- Closes the nose end of a drone's fuselage between floor plate and deck plate, against rain and grit.
- Datum: middle of the floor plate's top face at this wall; x sideways, z up.
- The deck's underside is at z = 49. Both plates are 1.5 mm thick and have slots of 10.8 x 1.5 mm with round ends, centred at x = ±32.
- Corner pillars stand just behind the wall from x = ±38.5 outward, up to z = 25.
- Above z = 25, arm brackets cross the wall's plane from x = ±41 outward.
- It carries no flight load, but must not rattle.
- The deck is lowered on from above after this wall stands.
- 300 a year.

This wall only has to close a hole and stay quiet, so 1 mm 5052 sheet is enough, laser cut flat and painted. No bend is needed, because the plates hold it. Two tabs on each long edge, 10 mm wide and 2 mm high, stand in the slots, and a bed of silicone there stops rattle. Their corners are cut back 0.8 mm so that the deck finds them as it comes down.

The body is 48.6 mm high, which leaves 0.4 mm under the deck. Below, it is 97 mm wide and overlaps the pillars by 10 mm a side. From 24.7 mm upward it steps in to 79 mm, which clears the brackets. The two lower corners have a 2 mm radius.

CAD program (build123d, mm):

```python
"""Front panel."""

from build123d import *

PANEL_T = 1
PILLAR_H = 25
BRACKET_H = 24
WALL_H = PILLAR_H + BRACKET_H
END_PANEL_W = (97, 106)
PANEL_CORNER_R = 2
FRONT_NOTCH_X = 39.5  # the front panel clears the fold brackets
TAB_W = 10
TAB_H = 2
TAB_LEAD = 0.8
END_TABS = (-32, 32)
PANEL_H = WALL_H - 0.4  # without the tabs; it leaves 0.4 under the deck
VENT_W = 4
VENT_H = 20
VENT_PITCH = 7


def outline(corners):
    """A polygon of (x, y) or (x, y, radius)."""
    area = sum(a[0] * b[1] - a[1] * b[0] for a, b in zip(corners, corners[1:] + corners[:1]))
    face = Face(Wire.make_polygon([c[:2] for c in (corners if area > 0 else corners[::-1])]))
    for x, y, radius in (c for c in corners if len(c) > 2):
        face = face.fillet_2d(radius, [face.vertices().sort_by_distance((x, y, 0))[0]])
    return face


def about_y(half):
    return half + [(-c[0], *c[1:]) for c in reversed(half)]


def about_x(half):
    return half + [(c[0], -c[1], *c[2:]) for c in reversed(half)]


def panel_blank(start, end, tabs=(), vents=()):
    """A wall panel in the flat: x along it, y from its middle height."""
    tip = PANEL_H / 2 + TAB_H
    with BuildSketch() as blank:
        with Locations(((start + end) / 2, 0)):
            Rectangle(end - start, PANEL_H)
        for x in tabs:
            with Locations((x, 0)):
                add(outline(about_y(about_x([(TAB_W / 2 - TAB_LEAD, tip), (TAB_W / 2, tip - TAB_LEAD)]))))
        for count, middle in vents:
            with Locations((middle, 0)), GridLocations(VENT_PITCH, 0, count, 1):
                SlotOverall(VENT_H, VENT_W, rotation=90, mode=Mode.SUBTRACT)
    return blank.sketch


with BuildPart() as panel:
    extrude(panel_blank(-END_PANEL_W[0] / 2, END_PANEL_W[0] / 2, END_TABS), amount=PANEL_T)
    with Locations(*[(side * (FRONT_NOTCH_X + 10), PILLAR_H - PANEL_H / 2 - 0.3) for side in (1, -1)]):
        Box(20, WALL_H, PANEL_T, align=(Align.CENTER, Align.MIN, Align.MIN), mode=Mode.SUBTRACT)
    ends = panel.edges().filter_by(Axis.Z).group_by(Axis.X)
    fillet([end.sort_by(Axis.Y)[0] for end in (ends[0], ends[-1])], PANEL_CORNER_R)

result = panel.part
```
